A dancing toy of up to 450 g stands on one boot at a time, and this is the sole, the same for both feet. The datum is the floor under its middle. The boots come as close as 50 mm, centre to centre, and the toy must balance on one with little lean.

The boot's upper has a bottom edge of 43 by 69 mm at 6.6 mm height, and 4.6 mm bosses that end at 9 mm, on the centre line, 15 mm ahead and 24 mm behind. The ankle's bracket has a foot 4.6 mm wide and 12 mm long, 3 mm behind the datum, which also ends at 9 mm. All three take 2.3 mm screws. A loose toe cap, 1.4 mm thick, needs backing from inside. If someone pulls the boot with 90 N, it all passes through the bracket's screw. Plan for 400,000 a year.

Balance sets the width: 46 mm nearly fills the space between the boots, so the inner edge comes close under the toy's middle. The length is 72 mm. I mould it in black ABS, as a ribbed tray with a 1.5 mm floor.

A spine along the middle carries three screw towers. A channel 4.9 mm wide and 2.5 mm deep in its top takes the bracket's foot with about 0.3 mm of play, so the ankle can't twist more than about 2° on one screw. Cross ribs stiffen the sole there.

The screws enter from below, in 4.8 mm wells, and bear on seats 1.6 mm thick. At 90 N, a 4.4 mm head shears π × 4.4 × 1.6 = 22 mm², about 4 MPa.

A rim 1.3 mm wide hides the upper's edge and holds the toe cap's foot, with three fins behind the cap. The sole is the same left and right, so one mould serves both. Small notches in the edge suggest a tread.

The part in CadQuery (millimetres):

```python
"""Sole."""

from math import copysign, cos, radians, sin, tan
import cadquery as cq

FAR = 120
TRIM_WALL = 1.5
ROOT_R = 0.6
DRAFT = 1
LEAST_DRAFT = 0.6
GATE_ROOM = 0.5
CLEAR_D = 2.5
HEAD_ROOM_D = 4.8
BOSS_D = 4.6
TUBE_D = 7
SEAT = 1.6
FOOT_RIB_Y = 5.4
BOOT_Y = -3  # middle of the sole, from the hip
SOLE_W, SOLE_L, SOLE_H, SOLE_LEDGE_Z, SOLE_TOWER_Z, SOLE_WIDEST_Y, SOLE_BEVEL = 46, 72, 8.4, 6.6, 9, -8, 0.7
BOOT_TOE_Y, BOOT_HEEL_Y = -34.5, 34.5
SOLE_NOTCH_YS = (-6, 9, 23)
BOOT_SCREW_YS = (-15, 24)
TOE_FINS = ((-11, -29.8), (0, -32.8), (11, -29.8))


def slab(x=(-FAR, FAR), y=(-FAR, FAR), z=(-FAR, 2 * FAR)):
    (x0, x1), (y0, y1), (z0, z1) = x, y, z
    return cq.Workplane(origin=(x0, y0, z0)).box(x1 - x0, y1 - y0, z1 - z0, centered=False)


def pin(at, way, d, length, draft=DRAFT):
    """A round peg or core pin that is d across where it starts; a negative draft widens it."""
    return cq.Solid.makeCone(d / 2, d / 2 - length * tan(radians(draft)), length, cq.Vector(*at), cq.Vector(*way))


def sole_edge(z, inset=0.0, fullness=2.5):
    """A closed curve around the sole; fullness 2 is an ellipse, 3 is nearly a rounded box."""
    u, v = SOLE_W / 2 - inset, SOLE_L / 2 - inset
    power = lambda t: copysign(abs(t) ** (2 / fullness), t)
    fine = []
    for a in range(90, 450):
        t = radians(a)
        reach = v - SOLE_WIDEST_Y if sin(t) > 0 else v + SOLE_WIDEST_Y
        fine.append(cq.Vector(u * power(cos(t)), SOLE_WIDEST_Y + reach * power(sin(t)), z))
    fine.append(fine[0])
    run = [0.0]
    for a, b in zip(fine, fine[1:]):
        run.append(run[-1] + (b - a).Length)
    points = []
    for k in range(20):
        s = run[-1] * k / 20
        i = max(j for j, r in enumerate(run) if r <= s)
        points.append(fine[i] + (fine[i + 1] - fine[i]) * ((s - run[i]) / (run[i + 1] - run[i])))
    slopes = [((points[k - 19] - points[k - 1]) * 8 - points[k - 18] + points[k - 2]) * (1 / 12) for k in range(20)]
    edge = cq.Edge.makeSpline(points, tangents=slopes, periodic=True, parameters=list(range(21)), scale=False)
    return cq.Wire.assembleEdges([edge])


def loft(*wires, ruled=False):
    return cq.Workplane(obj=cq.Solid.makeLoft(list(wires), ruled))


ankle, channel, half, (front, back) = -BOOT_Y, BOSS_D / 2 + 0.05, TUBE_D / 2 + 0.3, BOOT_SCREW_YS
towers, top = [(0, y, 1) for y in (front, back, ankle)], SOLE_TOWER_Z + 2.5

sole = loft(sole_edge(0, SOLE_BEVEL), sole_edge(0.6, 0.2), sole_edge(SOLE_H), ruled=True)
sole = sole.cut(loft(sole_edge(SOLE_LEDGE_Z, 1.3), sole_edge(SOLE_H + 1, 1.1)))
core = loft(sole_edge(-2, 1.6), sole_edge(3, 1.4))
for y in SOLE_NOTCH_YS:
    notch = (
        cq.Workplane("YZ", origin=(-30, 0, 0))
        .polyline([(y - 2, -1), (y + 2, -1), (y + 1.5, 2.2), (y - 1.5, 2.2)])
        .close()
        .extrude(60)
    )
    sole = sole.cut(notch.cut(core))

# A spine with three screw towers and a channel for the bracket's foot, cross ribs under that, and fins behind the toe cap
spine = (
    cq.Workplane(origin=(0, 0, 1))
    .center(0, (front + back) / 2)
    .slot2D(back - front + 2 * half, 2 * half, 90)
    .extrude(top - 1, taper=LEAST_DRAFT)
)
cross = (
    cq.Workplane(origin=(0, 0, 1))
    .pushPoints([(0, ankle - FOOT_RIB_Y - 0.3), (0, ankle + FOOT_RIB_Y + 0.3)])
    .rect(SOLE_W, 1.4)
    .extrude(13, taper=LEAST_DRAFT)
)
fins = (
    cq.Workplane(origin=(0, 0, 1))
    .pushPoints([(x, y + 2) for x, y in TOE_FINS])
    .rect(1.4, 10)
    .extrude(13, taper=LEAST_DRAFT)
)
sole = sole.union(spine)
for x, y in TOE_FINS:
    tip = (
        cq.Workplane("YZ", origin=(x - 1, 0, 0))
        .polyline([(y - 0.2, 6), (y + 2.5, 13), (y + 3.7, 13), (y + 6, 6)])
        .close()
        .extrude(2)
    )
    sole = sole.union(fins.intersect(tip))
wide = channel + top * tan(radians(LEAST_DRAFT))
groove = (
    cq.Workplane("XZ", origin=(0, back, 0))
    .polyline([(-channel, TRIM_WALL), (channel, TRIM_WALL), (wide, TRIM_WALL + top), (-wide, TRIM_WALL + top)])
    .close()
    .extrude(back - front)
)
above = (SOLE_TOWER_Z, FAR)
sole = (
    sole.cut(groove.intersect(slab(z=above)))
    .cut(slab(y=(ankle + 7, FAR), z=above))
    .cut(slab(y=(front - half, ankle - 7), z=above))
)

# The pockets between them have round corners
bays = loft(sole_edge(TRIM_WALL, 2.7), sole_edge(SOLE_LEDGE_Z, 2.55)).cut(spine).cut(cross).cut(fins)
wells = groove.intersect(slab(z=(0, SOLE_TOWER_Z))).cut(cross)
for at in towers:
    wells = wells.cut(pin(at, (0, 0, 1), TUBE_D + 0.2, top))
for pocket in bays.solids().vals() + wells.solids().vals():
    sole = sole.cut(cq.Workplane(obj=pocket).edges("not >Z").fillet(ROOT_R))

for x, y, _ in towers:
    sole = sole.cut(pin((x, y, SOLE_TOWER_Z - SEAT), (0, 0, -1), HEAD_ROOM_D, 12, -LEAST_DRAFT))
sole = sole.cut(
    cq.Workplane(origin=(0, 0, 1)).pushPoints([(x, y) for x, y, _ in towers]).circle(CLEAR_D / 2).extrude(10)
)

# Room for the gates of boot and toe cap
for span in ((BOOT_HEEL_Y - 2, BOOT_HEEL_Y + GATE_ROOM + 0.05), (BOOT_TOE_Y - 0.1, BOOT_TOE_Y + 1.5)):
    sole = sole.cut(slab((-2, 2), span, (SOLE_LEDGE_Z - GATE_ROOM, SOLE_H + 1)))

result = sole
```
